The electrics box of a mortar-levelling robot is 346 × 610 mm outside with 35 mm corners, and needs an upstand all round its top to back a soft hollow seal against the lid. Measured inward from the box's outside, the flat aluminium rim it stands on runs from 2 to 13 mm, and the lid's inner wall starts at 3.1 mm; the seal is 7 mm thick and 13 mm high, and must be squeezed by at least 2 mm even when the lid sits a little high or low. Splashes and mortar dust reach the joint, and 200 are needed a year.

The seal presses sideways, so a lid that lifts or sags slides along it and stays sealed. The upstand's outer face follows from the squeeze: 3.1 + 7 − 2.1 = 8 mm inward from the box's outside. That makes it 330 × 594 mm with 27 mm outer corners.

It is 14 mm high. Below its broken top edge that leaves 13.7 mm of flat face, which backs the full 13 mm of the seal with 0.7 mm to spare.

I use 1.5 mm 5052 sheet, which rolls easily round the corners and welds to the aluminium rim. It occupies 8 to 9.5 mm on that rim, so 3.5 mm remains inside for the weld.

One laser-cut strip is rolled at four corners and closed with a single butt weld in the middle of the rear side. A ring cut from plate would waste nearly the whole sheet.

Laser cutting leaves the top edge sharp, and it stands 1 mm above the seal where hands reach into the open box. Both its corners are therefore broken by 0.3 mm, filed along the flat strip before it is rolled, and the butt weld is dressed to match.

CAD program (CadQuery, mm):

```python
"""Lid lip. It is welded on the rim, and holds the seal out against the lid's wall."""

import cadquery as cq

BOX_X = 173
BOX_Y = 305
BOX_R = 35
LIP_INSET = 8
LIP_T = 1.5
LIP_H = 14
LIP_GAP = 0.2  # between the strip's ends, in the middle of the rear
EDGE_BREAK = 0.3

x, y = BOX_X - LIP_INSET, BOX_Y - LIP_INSET

lip = (
    cq.Workplane("XY")
    .rect(2 * x, 2 * y)
    .extrude(LIP_H)
    .edges("|Z")
    .fillet(BOX_R - LIP_INSET)
    .faces("|Z")
    .shell(-LIP_T)
)
lip = lip.faces(">Z").edges().chamfer(EDGE_BREAK)  # filed along the flat strip before it is rolled
lip = lip.cut(cq.Workplane("XY", origin=(-x, 0, 0)).box(4 * LIP_T, LIP_GAP, 3 * LIP_H))

result = lip
```
